Cooling water reaches a welding gun by one supply and one return line, and has to be shared among four loops. This part does the sharing, on the gun's side.

Datum: the middle of the mounting foot; x forward, y up.

- Foot: flat top, 38 mm (x) by 98 mm (y), with three M5 threads at (-10, 39.5), (12, 0) and (-10, -39.5).
- Mains: G3/8, from behind, supply above return.
- Loops: four supply and four return hoses, 11 mm outside, on G1/8 fittings with 12 mm hexagons. They may leave forward, up, down or outward from the foot, but not backward.
- Flow: 4 l/min in each loop, at up to 4 bar.
- Height over the foot: at most 35 mm, without fittings.
- Spatter and untreated plant water around and inside.
- Make 200 a year.

Eight G1/8 ports in a row would make the block far longer than its foot, so they are spread over four faces: four in front, two outward and one at each end. The block is then 38 x 96 x 28 mm.

Two 8.8 mm galleries are drilled from the ends, 42 mm deep, and stop 12 mm apart. The upper one supplies and the lower one returns. The same drillings open at the end ports, so they need no plugs.

Each main enters near the middle of its gallery, with two loops on either side. No stretch of gallery carries more than 8 l/min, which is 2.2 m/s, so the loops get nearly equal pressure.

The front ports are 23 mm apart, which leaves room for a spanner on the 12 mm hexagons. The three screws are counterbored beside the galleries.

It is milled from free-cutting brass, which taps cleanly and does not rust in plant water.

CAD program (CadQuery, mm):

```python
"""Manifold."""

import cadquery as cq

G18, G38 = 9.728, 16.662  # ISO 228 pipe threads G1/8 and G3/8: diameter
WATERWAY = 6
MANIFOLD = (38, 96, 28)
GALLERY_X, GALLERY_DEEP, MAINS_Z, BRANCH_Z, FRONT_Z = 3, 42, 23, (34.5, 11.5), 13
MANIFOLD_SCREWS = [(-10, 39.5), (12, 0), (-10, -39.5)]
PX = (1, 0, 0)
PY = (0, 1, 0)
PZ = (0, 0, 1)
NX = (-1, 0, 0)
NY = (0, -1, 0)

MANIFOLD_AXIS = MANIFOLD[2] / 2


def face(origin, x_dir, way):
    return cq.Workplane(cq.Plane(origin=origin, xDir=x_dir, normal=way))


front = face((0, 0, MANIFOLD[2]), PX, PZ)
left = face((-MANIFOLD[0] / 2, 0, MANIFOLD_AXIS), PY, NX)
right = face((MANIFOLD[0] / 2, 0, MANIFOLD_AXIS), PY, PX)
top = face((GALLERY_X, MANIFOLD[1] / 2, MANIFOLD_AXIS), PX, PY)
bottom = face((GALLERY_X, -MANIFOLD[1] / 2, MANIFOLD_AXIS), PX, NY)

result = (
    cq.Workplane("XY")
    .box(*MANIFOLD, centered=(True, True, False))
    .edges("|Z")
    .fillet(4)
    # mounting screws
    .copyWorkplane(front)
    .pushPoints(MANIFOLD_SCREWS)
    .cboreHole(5.5, 9.5, 5.5, MANIFOLD[2])
    # the upper gallery supplies, the lower one returns
    .copyWorkplane(top)
    .pushPoints([(0, 0)])
    .cboreHole(8.8, G18, 8.5, GALLERY_DEEP)
    .copyWorkplane(bottom)
    .pushPoints([(0, 0)])
    .cboreHole(8.8, G18, 8.5, GALLERY_DEEP)
    # main ports
    .copyWorkplane(left)
    .pushPoints([(s * MAINS_Z, 0) for s in (1, -1)])
    .cboreHole(10, G38, 12, MANIFOLD[0] / 2 + GALLERY_X)
    # branch ports
    .copyWorkplane(right)
    .pushPoints([(s * z, 0) for s in (1, -1) for z in BRANCH_Z])
    .cboreHole(WATERWAY, G18, 9, MANIFOLD[0] / 2 - GALLERY_X)
    # front ports
    .copyWorkplane(front)
    .pushPoints([(GALLERY_X, s * FRONT_Z) for s in (1, -1)])
    .cboreHole(WATERWAY, G18, 9, MANIFOLD_AXIS)
)
```
